Top plate of a hand controller's head: two finger rings turn above it, gears run below it. Datum: the elbow axis in the head's middle plane; negative y is forward.

- Ring pivots, M3: (10.5, -106.1), (-21, -106.1). The right ring also hangs down past this plate's front edge, nowhere nearer than 20.5 mm to its pivot.
- Gear case screws, M3: (±15.5, -71.5), (±13, -28.5).
- Clamp screws, 3.5 mm: (±25.5, -61), (±25.5, -35).
- Pinion screw head, 5.6 mm, turning at (0, -82); it rises 2 mm above this plate's underside.
- Potentiometer shaft: (0, -61.8). Its nut is turned from below with a socket 16 mm across. Its bridge is held from above by M3 screws, 12 mm before and behind the shaft, which reach 2.9 mm into this plate; a gear turns 0.4 mm below.
- Hall sensor, 4 x 3 x 1.5 mm, flush with the top, centred 6.5 mm behind the left pivot, legs down.

Rings and clamp load it by hand only. 400 a year.

The bridge's screws settle the thickness. They need a thread here but must not reach the gear below, so the plate is 4.5 mm: 2.9 mm of thread, with 1.6 mm left under the screw's end. It is laser-cut from clear cast acrylic, which leaves the gears in view, and the two holes are tapped M3.

A 17 mm opening round the potentiometer's shaft lets the socket through and leaves 2 mm of wall to the tapped holes. A 9 mm opening clears the pinion's screw. Pivot and case holes locate other pieces, so they are 3.2 mm; the clamp holes are 4 mm.

The Hall sensor sits in a 4.1 x 4.6 mm slot cut right through, so its legs can bend down behind the case. It is glued in.

The plate's body is 60 mm wide. At the front it ends in two round lobes of 14.5 mm radius, which give each pivot ample material and clear the hanging ring by 5 mm. Behind the right lobe the edge is cut back to x 21.25.

The part in build123d (millimetres):

```python
"""Controller cover, with a seat for the Hall sensor. z = 0 is its underside, 23 mm above the elbow axis."""

import math
from functools import cache
from build123d import *

CLEAR = 4.5  # cast acrylic, 0.177 inch
THIN = 3
PLAY = 0.25  # of a laser-cut slot
HOLE = 3.2  # M3, where it is a pivot or locates a piece
CUT_HOLE = 4  # 3.5 mm screws that only clamp
TAPPED = 3  # M3
HEAD_WIDE = 60
HEAD_REAR = -22
CLAMPS = [(side * 25.5, y) for side in (1, -1) for y in (-61, -35)]
POSTS = [(side * x, y) for side in (1, -1) for x, y in ((15.5, -71.5), (13, -28.5))]  # spacers between this plate and the gear case's floor
JAW_MODULE, JAW_TEETH, PINION_TEETH, SENSOR_TEETH = 1.5, 21, 14, 13
MOTOR_Y = -82
SENSOR_Y = MOTOR_Y + JAW_MODULE * (PINION_TEETH + SENSOR_TEETH) / 2
JAW_SPAN = JAW_MODULE * JAW_TEETH
JAW_RIGHT = 10.5
JAW_LEFT = JAW_RIGHT - JAW_SPAN
JAW_Y = MOTOR_Y - math.sqrt((JAW_MODULE * (JAW_TEETH + PINION_TEETH) / 2) ** 2 - JAW_RIGHT**2)
LOBE = 14.5
BRIDGE_SCREW = 12
BRIDGE_BORE = 17
BRIDGE_SCREWS = [(0, side * BRIDGE_SCREW) for side in (1, -1)]
MAGNET_R = 6.5
HALL = (4, 3, 1.5)
HALL_SLOT = (4.1, 4.6)
EYES_Y = -87
EYE_LEG = (21.5, 28)


@cache
def lobes():
    """The two round ends that carry the ring pivots."""
    middle = (JAW_LEFT + JAW_RIGHT) / 2
    with BuildSketch() as front:
        with Locations((JAW_LEFT, JAW_Y - 1), (JAW_RIGHT, JAW_Y - 1)):
            Circle(LOBE)
        with Locations((middle, JAW_Y + 2)):
            Rectangle(JAW_SPAN, 25)
        with Locations((middle, JAW_Y - 17)):
            Circle(7.5, mode=Mode.SUBTRACT)
    return front.sketch


slot_at = (JAW_LEFT, JAW_Y + MAGNET_R + (HALL_SLOT[1] - HALL[1] - 0.1) / 2)
slot = HALL_SLOT

half, neck, step = HEAD_WIDE / 2, EYE_LEG[0] - PLAY, EYES_Y + THIN + PLAY / 2
with BuildPart() as part:
    with BuildSketch() as outline:
        Polygon((-half, JAW_Y), (neck, JAW_Y), (neck, step), (half, step), (half, HEAD_REAR), (-half, HEAD_REAR), align=None)
        fillet(outline.vertices().group_by(Axis.Y)[-1], 10)
        add(lobes())
        with Locations((JAW_LEFT, JAW_Y), (JAW_RIGHT, JAW_Y), *POSTS):
            Circle(HOLE / 2, mode=Mode.SUBTRACT)
        with Locations(*CLAMPS):
            Circle(CUT_HOLE / 2, mode=Mode.SUBTRACT)
        with Locations((0, MOTOR_Y)):  # room for the pinion's screw
            Circle(4.5, mode=Mode.SUBTRACT)
        with Locations((0, SENSOR_Y)):  # a socket reaches the potentiometer's nut
            Circle(BRIDGE_BORE / 2, mode=Mode.SUBTRACT)
            with Locations(*BRIDGE_SCREWS):
                Circle(TAPPED / 2, mode=Mode.SUBTRACT)
        with Locations(slot_at):
            Rectangle(*slot, mode=Mode.SUBTRACT)
    extrude(amount=CLEAR)

result = part.part
```
